A small centrifugal blower has to give about 600 Pa at 610 m³/h with a wheel of only 206 mm diameter at 2800 rpm. Forty of these vanes make up the wheel, and each product has two wheels, so we need 32,000 a year.

The vanes stand between two flat discs, 1.2 mm thick, whose inner faces must end up 70 mm apart. The discs can be pierced to suit. Measured from the shaft axis, the vane has the room from 82 mm, where the washers of the motor's screws end, to the discs' rim at 103 mm. Air enters through an eye of 172 mm diameter in the disc away from the motor, and leaves at the rim.

The motor gives 750 W, and its torque reaches the second disc only through the vanes. They must sit alike, since the wheel is balanced afterwards. The air is dry and prefiltered, at 5 to 40 °C.

The rim runs at π × 0.206 × 2800/60 = 30 m/s, so the blower must give 600/(½ × 1.2 × 30²) = 1.1 times the rim's dynamic pressure. Backward-curved vanes seldom reach that, so these curve forward.

Each is stamped from 1.0 mm DC01, as 32,000 a year pays for a die, and zinc plated with the wheel. A 4 mm nose leans 20° back, toward the air it meets. A 75° bend at 8 mm inside radius follows, then a 4 mm tail that throws the air forward. The vane reaches from 85 to 101.6 mm radius.

A tab 1.2 mm long at each end takes in the bend and the tail, and fills the disc's thickness. The nose has no tab, so its ends form shoulders that set the discs 70 mm apart.

A vane weighs about 10.8 g and pulls outward with 0.0108 × 293² × 0.094 = 87 N. The curved tabs lock into their slots against that. They end flush, so they can't keep the discs from sliding off: each tab is stitched to its disc by TIG, on the disc's outer face, before plating.

CAD program (build123d, mm):

```python
"""Wheel vane. Forward curved, with a tab at each end that takes in the curve and the tail.
The origin is at the nose's inner edge: the shaft axis runs along z at x = -85, and the discs' inner faces lie at z = 0 and z = 70."""

from build123d import *

WHEEL_T = 1.2
BLADE_L = 70
BLADE_T = 1
BLADE_ENTRY = -20
BLADE_TURN = 75
BLADE_R = 8
BLADE_NOSE = 4
BLADE_TAIL = 4


def strip(start, heading, steps, t):
    """Section of a sheet that lies to the left of a line. A step is a length, or a bend (degrees to the left, inside radius)."""
    at, way = Vector(*start), Vector(1, 0).rotate(Axis.Z, heading)
    sides = [at, at + way.rotate(Axis.Z, 90) * t]
    edges = [Edge.make_line(*sides)]
    for step in steps:
        if isinstance(step, tuple):
            angle, radius = step
            centre = sides[0] + way.rotate(Axis.Z, 90) * (radius + t if angle > 0 else -radius)
            arcs = [[centre + (p - centre).rotate(Axis.Z, angle * k) for k in (0, 0.5, 1)] for p in sides]
            edges += [Edge.make_three_point_arc(*arc) for arc in arcs]
            sides, way = [arc[2] for arc in arcs], way.rotate(Axis.Z, angle)
        else:
            edges += [Edge.make_line(p, p + way * step) for p in sides]
            sides = [p + way * step for p in sides]
    return Face(Wire.combine(edges + [Edge.make_line(*sides)])[0])


def run(section, plane, length, both=True):
    """Extrudes a section, about its plane or from it."""
    with BuildSketch(plane) as profile:
        add(section)
    extrude(profile.sketch, amount=length / 2 if both else length, both=both)


def tab_section():
    return strip(Vector(BLADE_NOSE, 0).rotate(Axis.Z, BLADE_ENTRY), BLADE_ENTRY, [(BLADE_TURN, BLADE_R), BLADE_TAIL], BLADE_T)


with BuildPart() as part:
    run(strip((0, 0), BLADE_ENTRY, [BLADE_NOSE, (BLADE_TURN, BLADE_R), BLADE_TAIL], BLADE_T), Plane.XY, BLADE_L, both=False)
    run(tab_section(), Plane.XY.offset(BLADE_L / 2), BLADE_L + 2 * WHEEL_T)

result = part.part
```
